This gear takes the drive from the motor's pinion in a small robot gearbox and passes it to the next wheel. 40,000 a year.

Datum: its axis, with z = 0 at the lower end of the motor pinion.
- It runs free on a fixed steel pin, 1.2 mm.
- Motor pinion: acetal, 9 teeth, module 0.4, 20 degrees, shifted +0.4; centres 6.8, z 0 to 2.4.
- Next wheel: acetal, 26 teeth, shifted -0.4; centres 7.0, z 2.1 to 3.9.
- Below: the pin's boss, 3.3 across, ends at z 0.75; the case floor is at z -0.4.
- Above: the cover's boss ends at z 8.55.
- The motor's body comes within 1.8 of the axis from z 4.3 up.
- A further wheel, on the next wheel's pin, comes within 1.52 of the axis from z 6.3 to 8.1.
- Another boss comes within 5.6 of the axis at wheel height.

It turns at 5,900 rpm and carries at most 1.2 mN m. It is greased once and never serviced.

Standard centres fix the teeth: 6.8 mm at module 0.4 makes 34, so 25 against the motor's 9, and 7.0 mm makes 35, so 9 against 26. The wheel is shifted -0.4 and the pinion +0.4 to suit their mates.

Load is small and speed is high, so wear decides the material. Both mates are acetal, so this one is nylon, moulded in one piece with a 1.26 mm bore.

The wheel's face is 1.8 mm, and its tips reach 5.28 mm from the axis, inside the 5.6 allowed. A hollow 0.8 mm deep underneath lets the pin's boss rise into the wheel and hold the pin deeper.

Upward, the gear must not touch the motor. A hub 2.6 mm across passes beside the motor's body and ends at 8.4 mm, under the cover's boss. The further wheel limits its width: that wheel's tips pass 0.2 mm from the hub. The gear can rise only 0.15 mm, so its pinion, which ends at 4.1, stays below 4.3.

Three gates lie sunk in the web, away from the teeth.

CAD program (CadQuery, mm):

```python
"""First gear."""

import math
import cadquery as cq

DRAFT = 0.6  # degrees, on deep faces along a mould's pull
LEAD_IN = 0.3
MODULE, PRESSURE_ANGLE, SHIFT, BACKLASH = 0.4, 20, 0.4, 0.06
PINION_TEETH = 9
FIRST_TEETH = 25
PINION_TIP_D = 4.56
ADDENDUM, PINION_DEDENDUM = 1.1, 1.3  # modules; the wheels' long tips keep a contact ratio of 1.2 with the bores' play taken up
WHEEL_DEDENDUM = 1.05  # 0.1 under the pinions' shortened tips
FACE_W = 1.8
GEAR_H = 4.1
GEAR_BORE = 1.26
SEAT_D, SEAT_H = 3.3, 0.8  # the lowest gear is hollow underneath, to give its pin a deep seat
FIRST_HUB_D, FIRST_HUB_H = 2.6, 8.4  # its hub reaches past the motor to a boss of the cover
GATE_CIRCLE, GATE_WELL_D, GATE_WELL_H = 6.2, 1.3, 0.15  # three pin gates lie sunk in each wheel's web


def slope(degrees):
    return math.tan(math.radians(degrees))


def polar(r, degrees):
    return r * math.cos(math.radians(degrees)), r * math.sin(math.radians(degrees))


def gear_outline(teeth):
    """Involute teeth, the first on +x. Pinions are shifted out and wheels in, so that centres stay standard."""
    shift, dedendum = (SHIFT, PINION_DEDENDUM) if teeth == PINION_TEETH else (-SHIFT, WHEEL_DEDENDUM)
    pitch_r, alpha = MODULE * teeth / 2, math.radians(PRESSURE_ANGLE)
    base, root = pitch_r * math.cos(alpha), pitch_r + MODULE * (shift - dedendum)
    tip = PINION_TIP_D / 2 if teeth == PINION_TEETH else pitch_r + MODULE * (ADDENDUM + shift)
    thick = MODULE * (math.pi / 2 + 2 * shift * math.tan(alpha)) - BACKLASH / 2

    def flank(r, side, at):
        roll = math.acos(min(base / r, 1))
        return polar(r, at + side * math.degrees(thick / 2 / pitch_r + math.tan(alpha) - alpha - math.tan(roll) + roll))

    mid, step = (2 * base + tip) / 3, 360 / teeth
    outline = cq.Workplane("XY").moveTo(*flank(root, -1, 0))
    for at in (k * step for k in range(teeth)):
        outline = (
            outline.lineTo(*flank(base, -1, at))
            .threePointArc(flank(mid, -1, at), flank(tip, -1, at))
            .threePointArc(polar(tip, at), flank(tip, 1, at))
            .threePointArc(flank(mid, 1, at), flank(base, 1, at))
            .lineTo(*flank(root, 1, at))
            .threePointArc(polar(root, at + step / 2), flank(root, -1, at + step))
        )
    return outline.close()


GATES = [polar(GATE_CIRCLE / 2, 120 * k) for k in range(3)]

hub_h = FIRST_HUB_H - GEAR_H
hub = cq.Solid.makeCone(FIRST_HUB_D / 2 + hub_h * slope(DRAFT), FIRST_HUB_D / 2, hub_h, pnt=cq.Vector(0, 0, GEAR_H))
bore = cq.Workplane("XY").circle(GEAR_BORE / 2).extrude(FIRST_HUB_H)
seat = cq.Workplane("XY").circle((SEAT_D + 0.5) / 2).extrude(SEAT_H)
lead_in = cq.Solid.makeCone(GEAR_BORE / 2 + LEAD_IN, GEAR_BORE / 2, LEAD_IN, pnt=cq.Vector(0, 0, SEAT_H))
wells = cq.Workplane("XY").pushPoints(GATES).circle(GATE_WELL_D / 2).extrude(GATE_WELL_H)

result = (
    gear_outline(FIRST_TEETH).extrude(FACE_W)
    .union(gear_outline(PINION_TEETH).extrude(GEAR_H))
    .union(cq.Workplane(obj=hub))
    .cut(bore)
    .cut(seat)
    .cut(cq.Workplane(obj=lead_in))
    .cut(wells)
)
```
